Four removable arms of a five-inch FPV quadcopter are squeezed between a floor plate and this plate beneath them. Positions are (x across, y toward the tail) from the craft's centre, in mm.

- Outer arm screws, M3 × 12, come from above at (±27.7, -57.9) and (±28.2, 2.3) and end 4 below the arms. They need a lasting thread that stays put when an arm is out.
- The arms are 12 wide at these screws. From sideways, the front ones point 11° toward the nose and the rear ones 48.5° toward the tail.
- Inner screws, M3 × 16, go up at (±15, -69) and (±14.5, 4.5) into posts that start 8 above the arms' underside, for at least 5 of thread.
- Board screws' heads must pass: M3 on squares of 30 to 30.5 and M2 on 20, both about (0, -31); M2 at (0, -45) and (0, -17); M2 on 25 to 25.5 about (0, -18.4).
- The ground is 5 below the arms when the craft stands; neither this plate nor its screws may touch it.
- Each motor pulls up with 15 N, up to 91 further out.
- 300 a year.

Screw lengths and the ground settle this plate's section. It is 3 mm carbon-epoxy laminate, 3K twill with plies at 0/90, with seats 6 across and 1 deep sunk into the underside. That leaves 2 under each head, so the inner screws reach 16 - 2 - 8 = 6 into the posts. Their heads, 1.65 high, stay 1.35 off the ground.

Laminate holds a cut thread badly when screws come out often. The outer holes are 4.2 and take knurled steel press nuts from below. The screw pulls the nut's flange against the plate, and the nut stays in place when an arm is removed.

The boards' screw heads pass through plain holes, 6 for M3 and 4 for M2. One hole serves both squares of a near-equal pair.

The outline follows the arms for 6 past each outer screw and reaches 5 past the inner ones toward nose and tail. It is routed underside up, so seats, holes and edge share one set-up.

The model, in CadQuery:

```python
"""Clamp plate. Lies under the arm roots, and lets the heads of the boards' screws through."""

import math
import cadquery as cq

CLAMP_T = 3
M3_CLEAR = 3.2
NUT_SHANK_D = 4.2  # the hole for the press nut's shank, whose knurl is 4.7 across and cuts its way in
SEAT_D, SEAT_DEPTH = 6, 1  # sinks nuts and heads, so that the screws have their full thread
FRONT = (92.5, -70.5, -11, 66)
REAR = (88.5, 70.5, 48.5, 91)
ROOT_W = 12
EAR_L, EAR_R = 6, 3
POSTS = [(14, -115), (15, -69), (14.5, 4.5), (14.5, 37)]
BODY_X = 18.5
WAIST_X = 17.7
TAIL_X = 18
WAIST_R = 15
CROOK_X = 20  # where the rear ear meets the body
ROOT_LOBE = 5  # clamp plate and roots reach so far round the middle posts
STACK_Y = -31
STACK_M3, BOARD_M2, BOARD_SMALL = (30, 30.5), (25, 25.5), 20  # standard squares of flight controllers and video transmitters
STACK_DIAMOND = 14
STACK_PASS_D, BOARD_PASS_D = 6, 4  # M3 and M2 heads pass the clamp plate and seat under the main plate


def outline(corners, thickness):
    """A plate through corners (x, y, radius)."""
    body = cq.Workplane("XY").polyline([c[:2] for c in corners]).close().extrude(thickness)
    for x, y, radius in corners:
        body = body.edges(cq.selectors.NearestToPointSelector((x, y, thickness / 2))).fillet(radius)
    return body


def flipped(corners):
    return [(-c[0], *c[1:]) for c in reversed(corners)]


def whole(half):
    """The right half's corners, then the left half's."""
    return half + flipped([c for c in half if c[0]])


def both(points):
    return [(side * x, y) for x, y in points for side in (1, -1)]


def square(pitch, y):
    return both([(pitch / 2, y - pitch / 2), (pitch / 2, y + pitch / 2)])


def on_arm(arm, along, across=0):
    """A point measured from the ear's screw, outward and toward the tail."""
    x, y, angle, reach = arm
    c, s = math.cos(math.radians(angle)), math.sin(math.radians(angle))
    return x + (along - reach) * c - across * s, y + (along - reach) * s + across * c


def edge_at(arm, across, x):
    """Where an edge of the arm's root crosses x."""
    x0, y0 = on_arm(arm, 0, across)
    return x, y0 + (x - x0) * math.tan(math.radians(arm[2]))


def ears():
    """The right edge that main plate and clamp plate share: front ear, waist, rear ear."""
    w = ROOT_W / 2
    return [(*edge_at(FRONT, -w, BODY_X), 2), (*on_arm(FRONT, EAR_L, -w), EAR_R), (*on_arm(FRONT, EAR_L, w), EAR_R),
            (*edge_at(FRONT, w, WAIST_X), WAIST_R), (*edge_at(REAR, -w, WAIST_X), WAIST_R),
            (*on_arm(REAR, EAR_L, -w), EAR_R), (*on_arm(REAR, EAR_L, w), EAR_R), (*edge_at(REAR, w, CROOK_X), 2)]


EAR_HOLES = both([on_arm(FRONT, 0), on_arm(REAR, 0)])
ROOT_HOLES = both(POSTS[1:3])
WIDE_Y = STACK_Y + sum(BOARD_M2) / 4  # the 25 and 25.5 squares start at the waist's middle
SMALL_HOLES = square(BOARD_SMALL, STACK_Y) + [(0, STACK_Y - STACK_DIAMOND), (0, STACK_Y + STACK_DIAMOND)]
STACK_PASSES, BOARD_PASSES = square(sum(STACK_M3) / 2, STACK_Y), square(sum(BOARD_M2) / 2, WIDE_Y)


def clamp_outline():
    (front_x, front_y), (_, rear_y) = POSTS[1:3]
    return whole([(front_x + ROOT_LOBE, front_y - ROOT_LOBE, 4.5), *ears(), (TAIL_X, rear_y + ROOT_LOBE, 4)])


plate = outline(clamp_outline(), CLAMP_T)
for points, d in ((EAR_HOLES, NUT_SHANK_D), (ROOT_HOLES, M3_CLEAR), (STACK_PASSES, STACK_PASS_D), (BOARD_PASSES + SMALL_HOLES, BOARD_PASS_D)):
    plate = plate.cut(cq.Workplane("XY").pushPoints(points).circle(d / 2).extrude(CLAMP_T))
seats = cq.Workplane("XY").pushPoints(EAR_HOLES + ROOT_HOLES).circle(SEAT_D / 2).extrude(SEAT_DEPTH)

result = plate.cut(seats)
```
